This is the fixed floor under a rotating magazine that holds 24 stacks of pucks on a 370 mm radius, 59 kg in all. The pucks are 76.2 mm across and must fall through at one place only, x = -370, y = 0 from the centre.

Twelve supports stand on a 375 mm radius, every 30° from 15°. A 3 mm sliding layer, 313 to 400 mm in radius, lies on top. Twelve rollers of 22 mm diameter circle the floor's rim with their centres at 413.3 mm, and centre the magazine with 0.3 mm of play. A pinion of 42 mm tip radius turns in the floor's plane at x = -258; fingers must not reach it from under the ring. Its guard, a shell from 43 to 44.6 mm in radius, hangs down through the same plane and is open over 104° towards the front. Two floors a year are needed, for indoor use.

The rollers set the rim at 413.3 - 11 - 0.3 = 402 mm radius. I cut the floor by laser from 6.35 mm aluminium 6061 and hard anodise it, because the rim is a running track. The inner radius of 312 mm just carries the sliding layer.

The drop hole is 86 mm, which leaves 4.9 mm round a puck. It breaks through the rim in a gap of about 70 mm, measured between the rounded corners. A puck can't leave that way, and while one roller crosses the gap its neighbours still guide the magazine.

At the front the inner edge runs straight at x = -287 to close the way to the pinion, with a 44 mm radius cut that clears the teeth by 2 mm. The cut lies within the guard's opening, and the straight edge passes the guard's ends by 1.5 mm. Countersunk M6 holes over the supports leave the top flat, and twelve M3 threads at 321 mm radius hold the sliding layer.

The model, in CadQuery:

```python
"""Deck. It carries the stacks; the front tube's stack drops through, and the ring moves on when that tube is empty."""

import cadquery as cq

T6 = 6.35
CLEARANCE = {3: 3.4, 4: 4.5, 5: 5.5, 6: 6.6, 8: 9, 10: 11, 12: 13.5}
SUNK_HEAD = 2.24  # ISO 10642 head, in screw diameters

TUBE_CIRCLE = 370
POSTS = (375, 15, 360, 12)  # radius, first angle, sweep, count
DECK_T = T6
DECK_R = 402
DECK_INNER_R = 312
DECK_LIP_X = -287
DROP_D = 86
LINER_SCREWS = (321, 15, 360, 12)
MODULE = 4
RING_TEETH = 148
PINION_TEETH = 19
PINION_R = MODULE * PINION_TEETH / 2
PINION_X = PINION_R - MODULE * RING_TEETH / 2
SKIRT_R = PINION_R + MODULE + 1

# the lip shuts the way to the pinion under the ring
lip = (
    cq.Workplane("XY")
    .box(DECK_INNER_R + DECK_LIP_X, DECK_INNER_R, DECK_T, centered=(False, True, False))
    .translate((-DECK_INNER_R, 0, 0))
)

openings = (
    cq.Workplane("XY")
    .moveTo(PINION_X, 0)
    .circle(SKIRT_R + 1)
    .moveTo(-TUBE_CIRCLE, 0)
    .circle(DROP_D / 2)
    .extrude(DECK_T)
)

part = (
    cq.Workplane("XY")
    .circle(DECK_R)
    .circle(DECK_INNER_R)
    .extrude(DECK_T)
    .union(lip)
    .cut(openings)
    .edges("|Z")
    .filter(lambda e: e.Center().x < 0 and abs(e.Center().y) > 1)
    .fillet(4)
)

# countersunk M6 clearance holes for the posts
part = (
    part.faces(">Z")
    .workplane(origin=(0, 0, DECK_T))
    .polarArray(*POSTS)
    .cskHole(CLEARANCE[6], SUNK_HEAD * 6, 90)
)

# M3 threads for the liner screws
part = (
    part.faces(">Z")
    .workplane(origin=(0, 0, DECK_T))
    .polarArray(*LINER_SCREWS)
    .hole(3)
)

result = part
```
